A camera gimbal carries its battery behind a hollow upright. Design the holder; 20 a year are needed.

- Upright: 50 mm wide with flat flanks. Each flank has two M3 threads, 118 mm apart vertically and 4 mm ahead of the rear face. Leave at least 9 mm behind that face for a loop of leads.
- Battery: 380 g, 42.4 mm deep, 58.4 mm wide and 112.8 mm high below its cap, with vertical edges rounded to 2 mm. The cap overhangs the front by 2.3 mm. The battery must lift 14 mm, then leave rearward.
- A hook under the cap, 24 mm wide, reaches 8 mm down. Its inner face is 3.1 mm ahead of the battery's front.
- A barb in the middle of each side is 16 mm wide and 0.9 mm proud. It must catch under an edge 95.3 mm above the battery's underside.
- A connector, 12 × 22 × 6 mm, sits at the floor's front. Its leads go forward and can be tied.
- Shocks to 10 g, outdoors.

The shape is an open box with arms, catches and lead ways. At 20 a year that suits PA12 powder printing, which needs no mould or draft.

The box is 64 mm wide with 2.5 mm walls and a 4 mm floor, and leaves 0.3 mm round the battery. The rear is open above a 15 mm lip. Lifted by 14 mm, the battery clears that lip by about 3 mm and slides out. The front wall fits the battery's hook.

Each side has three windows of 34 × 24 mm. They save material, and the top edge of the highest one catches the barb.

Two cheeks, 7 mm thick, reach forward along the upright's flanks and hold the box 11 mm behind its rear face. Their screw heads are sunk 3 mm, with 4 mm of nylon under them. At 10 g the battery pulls with 37 N, shared by four M3 screws.

A 16 mm gap at the foot lets the leads out, and an eye under the floor takes a tie.

The part in FreeCAD (millimetres):

```python
"""Battery holder: x runs rearward from its front wall, y across from its middle and z up from its underside. The upright's rear face lies at x = -11."""

import FreeCAD as App
import Part
from FreeCAD import Vector

CLEAR = {2: 2.4, 2.5: 2.9, 3: 3.4, 4: 4.5, 5: 5.5, 6: 6.6}
COUNTERBORE = {3: 6, 4: 7.5, 5: 9, 6: 11}
ROLL_X = 158
ROLL_Z = -411
UPRIGHT_W = 50
HOLDER_SCREWS = [(44, 24), (162, 24)]
HOLDER_AT, HOLDER, HOLDER_WALL, HOLDER_FLOOR, HOLDER_FOOT = (197, -375), (48, 64, 117), 2.5, 4, 15
HOLDER_CHEEK = [(0, 0), (-14, 0), (-19, 5), (-19, 130), (0, 133), (0, 68), (-6, 63), (-6, 33), (0, 27)]
HOLDER_DIMPLES, HOLDER_RECESS = [(-12.5, 46, 5), (-4, 4, 2.5)], [(-9, 17), (6, 17), (-2, 27), (-9, 27)]  # x, z, diameter
HOLDER_NUB = (-4, 134, 6)
HOLDER_WINDOWS, HOLDER_WINDOW, HOLDER_EYE = (26.5, 57, 87.5), (34, 24), (9, 34, 14, 5)
Y, Z = Vector(0, 1, 0), Vector(0, 0, 1)


def pad(x0, x1, y0, y1, z0, z1):
    return Part.makeBox(x1 - x0, y1 - y0, z1 - z0, Vector(x0, y0, z0))


def inward(y):
    """The direction from y towards y = 0."""
    return Vector(0, -1 if y > 0 else 1, 0)


def disc(d, x, z, y, depth):
    """A cylinder that starts at y and goes depth inward."""
    return Part.makeCylinder(d / 2, depth, Vector(x, y, z), inward(y))


def prism(corners, y, depth):
    """A prism on (x, z) corners that starts at y and goes depth inward."""
    points = [Vector(x, y, z) for x, z in corners]
    return Part.Face(Part.makePolygon(points + points[:1])).extrude(inward(y) * depth)


def rounded(shape, r, axis, from_x=-100):
    """The shape with its edges along axis rounded, where they lie beyond from_x."""
    edges = [e for e in shape.Edges
             if abs(e.tangentAt(e.FirstParameter).dot(axis)) > 0.99 and e.CenterOfMass.x > from_x]
    return shape.makeFillet(r, edges)


def holder_screws():
    return [(ROLL_X + z - HOLDER_AT[0], ROLL_Z + x - HOLDER_AT[1]) for x, z in HOLDER_SCREWS]


HOLDER_SINK = 3

(length, width, height), wall, inner = HOLDER, HOLDER_WALL, UPRIGHT_W / 2
holder = rounded(pad(0, length, -width / 2, width / 2, 0, height), 3, Z, length / 2)
added = [rounded(pad(0, length + 2, -width / 2, width / 2, 0, HOLDER_FOOT), 3, Z, length / 2)]
removed = []
for y in (-width / 2, width / 2):
    added.append(prism(HOLDER_CHEEK + [(2, 27), (2, 0)], y, width / 2 - inner))
    x, z, d = HOLDER_NUB
    added.append(disc(d, x, z, y, width / 2 - inner))
    for x, z in holder_screws():
        removed.append(disc(CLEAR[3], x, z, y, width / 2 - inner))
        removed.append(disc(COUNTERBORE[3] + 0.5, x, z, y, HOLDER_SINK))
    for x, z, d in HOLDER_DIMPLES:
        removed.append(disc(d, x, z, y, HOLDER_SINK / 2))
    removed.append(rounded(prism(HOLDER_RECESS, y, 0.6), 1, Y))
removed.append(rounded(pad(wall, length - wall, wall - width / 2, width / 2 - wall, HOLDER_FLOOR, height), 2, Z))
removed.append(pad(length / 2, length + 2, wall - width / 2, width / 2 - wall, HOLDER_FOOT, height))  # the battery lifts, and leaves rearward
for z in HOLDER_WINDOWS:
    window = pad((length - HOLDER_WINDOW[0]) / 2, (length + HOLDER_WINDOW[0]) / 2, -width, width,
                 z - HOLDER_WINDOW[1] / 2, z + HOLDER_WINDOW[1] / 2)
    removed.append(rounded(window, 2, Y))
removed.append(pad(-1, wall + 1, -8, 8, 0, HOLDER_FLOOR + 12))  # way for the leads
start, end, drop, d = HOLDER_EYE
added.append(prism([(start, 1), (start, -drop), (end - 4, -drop), (end, 1)], 3, 6))
removed.append(disc(d, (start + end) / 2 + 1, -drop / 2, 3, 6))

holder = holder.fuse(added).removeSplitter()
result = holder.cut(removed).removeSplitter()
Part.show(result)
```
